Ten magnets have to be carried round a motor shaft, and their flux led from one to the next. Design the body between shaft and magnets; we need 300 a year.

The shaft's seat is 24.035 mm across and 30 mm long, and the body is pressed on it. Each magnet is 15.5 mm wide, 30 mm long and about 3.7 mm thick, flat below and rounded above, and is bonded on. With all ten in place their tops must lie on a 29.5 mm radius, evenly spaced. A thin sleeve with a 59.2 mm bore then slides over them, so nothing may stand higher than the magnets.

Peak torque is 9 N m, at up to 3,000 rpm. The stator is 0.5 mm from the sleeve, so runout counts. The finished rotor is balanced by taking material from this body's ends.

The magnets turn with the body, so its flux is nearly steady and solid steel will do; no laminations are needed. C45 is turned, bored and reamed in one chucking, which keeps the outside true to the 24 mm bore. The part is then indexed for its ten seats.

Each seat is a flat 25.8 mm from the axis and 15.6 mm wide: 0.1 mm of play for the magnet, and 0.03 mm under it for the adhesive. The flats are open at both ends, so a cutter passes straight through.

Between the seats stand ribs, 1.1 mm wide at the root, up to a 56 mm diameter. They space the magnets while the adhesive cures and back the bond under torque, about 9/(10 × 0.026) = 35 N a magnet. They end 1.5 mm below the magnets' tops. Under each seat 13.8 mm of steel is left, for flux and for balancing holes.

The part in OpenSCAD (millimetres):

```openscad
// Rotor yoke.

$fn = 180;

LEAD_IN = 0.5;  // chamfer at both ends of the bore and of the ribs' outside
LAMINATION_T = 0.5;
LAMINATIONS = 60;
POLES = 10;
MAGNET_W = 15.5;
MAGNET_FLOOR = 25.8;
// over the ribs, and between them; the rotor is balanced to G2.5 by drilling the yoke's two ends
YOKE_D = 56;
MAGNET_PLAY = 0.1;
YOKE_BORE = 24;
STACK_L = LAMINATIONS * LAMINATION_T;
eps = 0.01;

// The sketch that is revolved about Z.
module half_section() {
    polygon([
        [YOKE_BORE / 2 + LEAD_IN, 0],
        [YOKE_D / 2 - LEAD_IN, 0],
        [YOKE_D / 2, LEAD_IN],
        [YOKE_D / 2, STACK_L - LEAD_IN],
        [YOKE_D / 2 - LEAD_IN, STACK_L],
        [YOKE_BORE / 2 + LEAD_IN, STACK_L],
        [YOKE_BORE / 2, STACK_L - LEAD_IN],
        [YOKE_BORE / 2, LEAD_IN]
    ]);
}

module yoke() {
    difference() {
        rotate_extrude() half_section();
        for (i = [0 : POLES - 1])
            rotate([0, 0, i * 360 / POLES])
                translate([MAGNET_FLOOR, -(MAGNET_W + MAGNET_PLAY) / 2, -eps])
                    cube([YOKE_D / 2, MAGNET_W + MAGNET_PLAY, STACK_L + 2 * eps]);
    }
}

yoke();
```
